Joins a drum, the hot head of a lab furnace, to the tube that carries it.
- Datum: where the tube's axis meets the drum's surface. Tube and drum axes are square to each other.
- Drum: Ø60 outside, 1 mm sheet, with M3 nuts set in it 13.5 mm either side of the datum along its length. Screw heads are Ø5.5.
- Tube: Ø19, to be joined permanently.
- Load: 30 N across the drum, 95 mm from the tube's axis.
- Drum at 110 °C; wiped with water and ethanol when cold.
- The head must come off with a hex key.
- Quantity: 3,000 a year.

A strip of 2.5 mm stainless steel 304, pressed to the drum's 30 mm radius, spreads the load over thin sheet and can be welded to the tube. The blank is laser-cut, and a single radius keeps the press tool simple.

It is 35 mm long and wraps 62° of the drum. Toward the tube, the load pivots it on its end, 17.5 mm from the tube's axis, so the far screw, 31 mm from that end, takes 30 × (95 − 17.5)/31 = 75 N. Away from the tube, the load pivots it on the other end, and the screw nearer the load takes 30 × (95 + 17.5)/31 = 109 N. Sideways, the load twists the drum about the tube's axis; the screws are 27 mm apart, so the one nearer the load takes 30 × (95 + 13.5)/27 = 121 N in shear.

The tube enters a Ø19.25 hole, which locates it for welding. About 6 mm of plate remains on each side of the hole, measured round the drum. The screw holes are Ø3.4, and the heads stay 1.25 mm clear of the tube. The weld must fit in that gap, so it is TIG without filler, with a 0.7 mm leg.

The model, in build123d:

```python
"""Saddle. The origin is on the drum's axis, with z along it; the tube lies along +x, and the brief's datum is at x = 30."""

from build123d import *

M3_CLEAR = 3.4
STEM_D, PLATE_T = 19, 2.5
SADDLE_L, SADDLE_ARC, SADDLE_HOLE, SADDLE_SCREWS = 35, 62, STEM_D + 0.25, (-13.5, 13.5)
GUARD_D = 60


def radial(angle, z, radius):
    """A place on the drum, facing outward."""
    return Rot(0, 0, angle) * Pos(radius, 0, z) * Rot(0, 90, 0)


with BuildPart() as p:
    with BuildSketch(Plane.XZ.rotated((0, 0, -SADDLE_ARC / 2))), Locations(((GUARD_D + PLATE_T) / 2, 0)):
        Rectangle(PLATE_T, SADDLE_L)
    revolve(axis=Axis.Z, revolution_arc=SADDLE_ARC)
    with Locations(radial(0, 0, GUARD_D / 2)):
        Hole(SADDLE_HOLE / 2, 5)
    with Locations(*[radial(0, z, GUARD_D / 2) for z in SADDLE_SCREWS]):
        Hole(M3_CLEAR / 2, 5)

result = p.part
```
